- Job: hold the lower edge of a service robot's plastic base cover to its chassis, so that the cover can be taken off from the side with the robot standing.
- Chassis: 12 mm steel plate. Two M3 x 16 screws come up through it, 12 mm apart along the cover's wall, and stand 7.5 mm above its top face. The line through them is the datum.
- Cover: wall 3 mm thick, leaning inward by 1 degree as it rises. Its inner face is 6.4 mm from the datum at the chassis.
- The cover's countersunk M3 x 10 screw comes in square to the wall, midway between the two others and 9 mm above the chassis.
- Load: the cover's weight and knocks from feet. The cover is removed at every battery service.
- Indoors, dry. 1,000 a year.

The cover screw will be undone many times, so its thread should be in metal. I mill the block from 6061 flat bar, 20 mm along the wall, 16 mm high and about 11 mm deep.

The face toward the cover leans by the same 1 degree, so the wall lies flat on it and isn't bent when the screw is tightened.

The cover screw crosses at a height that the two upright threads also reach. With those 12 mm apart, 3 mm of metal remains between the cross thread and each of them. The upright threads are blind, 8.5 mm deep for 7.5 mm of screw. The cross thread goes right through, which is simpler to tap and gives the screw its full 7 mm.

The upper edges are rounded, by 4 mm at the back and 1 mm at the wall. All three threads are cut in one jig, because their places decide where the cover sits.

CAD program (CadQuery, mm):

```python
"""Skirt block. It stands on the chassis and takes a screw through the skirt, so the covers come off with the robot standing."""

import math
import cadquery as cq

PITCH = {2: 0.4, 2.5: 0.45, 3: 0.5, 4: 0.7, 5: 0.8, 6: 1.0, 8: 1.25, 10: 1.5}
DRAFT = 1  # on the upright walls of moulded covers
LEAN = math.tan(math.radians(DRAFT))
SKIRT_Z = 53
POD_WALL = 3
BLOCK_INSET, BLOCK_SIZE, BLOCK_PITCH, SKIRT_SCREW_Z = 9.5, (20, 16), 12, 66  # the blocks to which the skirts are screwed: from the outside, size, screws
CHASSIS_Z = 57
CHASSIS_T = 12

m, length = 3, 16
grip = CHASSIS_T - math.ceil(m) - 0.5
thread_depth = math.ceil(2 * (length - grip + 1.5 * PITCH[m])) / 2

wall, (width, height) = BLOCK_INSET - POD_WALL - LEAN * (CHASSIS_Z - SKIRT_Z), BLOCK_SIZE
post = (
    cq.Workplane("XZ")
    .polyline([(-4.5, 0), (wall, 0), (wall - LEAN * height, height), (-4.5, height)])
    .close()
    .extrude(width / 2, both=True)
)
post = post.edges("|Y").edges(">Z").edges(">X").fillet(1)
post = post.edges("|Y").edges(">Z").edges("<X").fillet(4)

# blind, with the tap drill going further
screws = [(0, -BLOCK_PITCH / 2), (0, BLOCK_PITCH / 2)]
for d, depth in ((m, thread_depth), (m - PITCH[m], thread_depth + 2 * PITCH[m])):
    post = post.cut(cq.Workplane("XY").pushPoints(screws).circle(d / 2).extrude(depth))

# the skirt's screw, square to the leaning wall
skirt_screw = cq.Plane(
    origin=(BLOCK_INSET - POD_WALL - LEAN * (SKIRT_SCREW_Z - SKIRT_Z), 0, SKIRT_SCREW_Z - CHASSIS_Z),
    xDir=(0, 1, 0),
    normal=(math.cos(math.radians(DRAFT)), 0, math.sin(math.radians(DRAFT))),
)
post = post.cut(cq.Workplane(skirt_screw).circle(m / 2).extrude(-(BLOCK_INSET + 4.5)))

result = post
```
